This is the fixed core of an outer-rotor motor that lifts a drone. It joins stator and bearings to the box below. Heights run from the mounting face, on the motor's axis.

- Box: flat, with a centring ring 23.8 mm across and 2 mm high. Four M3 screws come up on 40 x 36 mm.
- Stator: 32 mm bore, from 8 to 26 mm high. Its windings hang down to 5.5 mm, outside 28 mm radius.
- Two bearings, 12 x 24 x 6 mm, start at 4.5 and 20 mm. The lower one holds the shaft against upward thrust. The upper one must slide, on a spring washer that needs a 1 mm gap below it.
- A 15 mm spacer turns between the bearings, and a 15 mm washer below them.
- Three 5.5 mm insulated pins pass 23 mm from the axis, at 160, 180 and 200 degrees.
- 150 N upward, 5.7 N·m torque; warm, damp, dusty.
- 3,000 a year.

The bearings and the stator must share one axis, and the stator's heat needs a way down. I cast the base in A380 and turn every seat.

- A flange 70 mm across and 5 mm thick takes the screws in tapped holes. It stays 0.5 mm below the windings.
- A step of 18 mm radius carries the stator at 8 mm. Above it, a post 31.96 mm across fills the stator's bore. Bonded there, the torque shears the joint at only 5.7 / (2π x 0.016² x 0.018), about 0.2 MPa.
- The lower bearing is pressed into 23.99 mm, up against a shoulder that takes the thrust.
- The upper seat is 24.02 mm, so that bearing slides. Its shoulder lies 1 mm lower, for the spring.
- Between them the bore narrows to 21 mm, which forms both shoulders and clears the spacer by 3 mm.
- The lower seat runs on to the mounting face, where the box's ring enters it.

The model, in FreeCAD:

```python
"""Motor base. Its axis is z, and the mounting face lies at z = 41, so each z here is 41 mm more than the height above that face."""

import math
import FreeCAD as App
import Part
from FreeCAD import Vector

PITCH = {3: 0.5, 4: 0.7, 5: 0.8, 6: 1}  # ISO metric coarse
EDGE_BREAK = 0.3  # on turned edges that a hand meets
PLUS_Z = Vector(0, 0, 1)


def sin(angle):
    return math.sin(math.radians(angle))


def cos(angle):
    return math.cos(math.radians(angle))


def polar(radius, angle):
    return radius * cos(angle), radius * sin(angle)


def corners(x, y):
    return [(x, y), (-x, y), (-x, -y), (x, -y)]


class Bore:
    """A hole from its mouth. kind: "plain", "reamed", "tapped" (through) or "blind" (tapped, and drilled two pitches deeper)."""

    def __init__(self, at, along, d, depth, kind="plain"):
        self.at = at
        self.along = along
        self.d = d
        self.depth = depth
        self.kind = kind


ESC_TOP = 41
MOTOR_SCREW_X, MOTOR_SCREW_Y = 20, 18
MOTOR_SCREWS = corners(MOTOR_SCREW_X, MOTOR_SCREW_Y)
PHASE_R = 23
PHASE_ANGLES = (160, 180, 200)
PHASE_SLEEVE = 5.5
PHASE_HOLES = [polar(PHASE_R, a) for a in PHASE_ANGLES]
BEARING_D = 24
BEARING_W = 6
BEARING_ZS = (45.5, 61)
STATOR_BORE = 32
STATOR_Z = 49
STATOR_H = 18
STATOR_TOP = STATOR_Z + STATOR_H
BASE_D, BASE_TOP = 70, 46
BASE_SKIN = [(BASE_D / 2 - EDGE_BREAK, ESC_TOP), (BASE_D / 2, ESC_TOP + EDGE_BREAK), (BASE_D / 2, BASE_TOP - EDGE_BREAK), (BASE_D / 2 - EDGE_BREAK, BASE_TOP),
             (18, BASE_TOP), (18, STATOR_Z), (STATOR_BORE / 2 - 0.02, STATOR_Z),
             (STATOR_BORE / 2 - 0.02, STATOR_TOP - 0.5), (STATOR_BORE / 2 - 0.52, STATOR_TOP)]
BEARING_SEAT = (BEARING_D - 0.01) / 2
BEARING_SLIDE = (BEARING_D + 0.02) / 2
WAVE_HEIGHT = 1
BEARING_SPRING_Z = BEARING_ZS[1] - WAVE_HEIGHT
BASE_BORE = [(BEARING_SLIDE + 0.4, STATOR_TOP), (BEARING_SLIDE, STATOR_TOP - 0.4), (BEARING_SLIDE, BEARING_SPRING_Z), (10.5, BEARING_SPRING_Z),
             (10.5, BEARING_ZS[0] + BEARING_W), (BEARING_SEAT, BEARING_ZS[0] + BEARING_W), (BEARING_SEAT, ESC_TOP + 0.5), (BEARING_SEAT + 0.5, ESC_TOP)]
BASE_BORES = [Bore(Vector(x, y, ESC_TOP), PLUS_Z, 3, BASE_TOP - ESC_TOP, "tapped") for x, y in MOTOR_SCREWS]
BASE_BORES += [Bore(Vector(x, y, ESC_TOP), PLUS_Z, PHASE_SLEEVE, BASE_TOP - ESC_TOP) for x, y in PHASE_HOLES]


def drill(shape, bores):
    for b in bores:
        shape = shape.cut(Part.makeCylinder(b.d / 2, b.depth, b.at, b.along))
        if b.kind == "blind":
            shape = shape.cut(Part.makeCylinder((b.d - PITCH[b.d]) / 2, b.depth + 2 * PITCH[b.d], b.at, b.along))
    return shape


def turned(outline):
    """Revolves (radius, z) corners about z."""
    points = [Vector(r, 0, z) for r, z in outline]
    half = Part.Face(Part.makePolygon(points + points[:1]))
    return half.revolve(Vector(0, 0, 0), PLUS_Z, 360)


base = turned(BASE_SKIN + BASE_BORE)
base = drill(base, BASE_BORES)

result = base
Part.show(result)
```
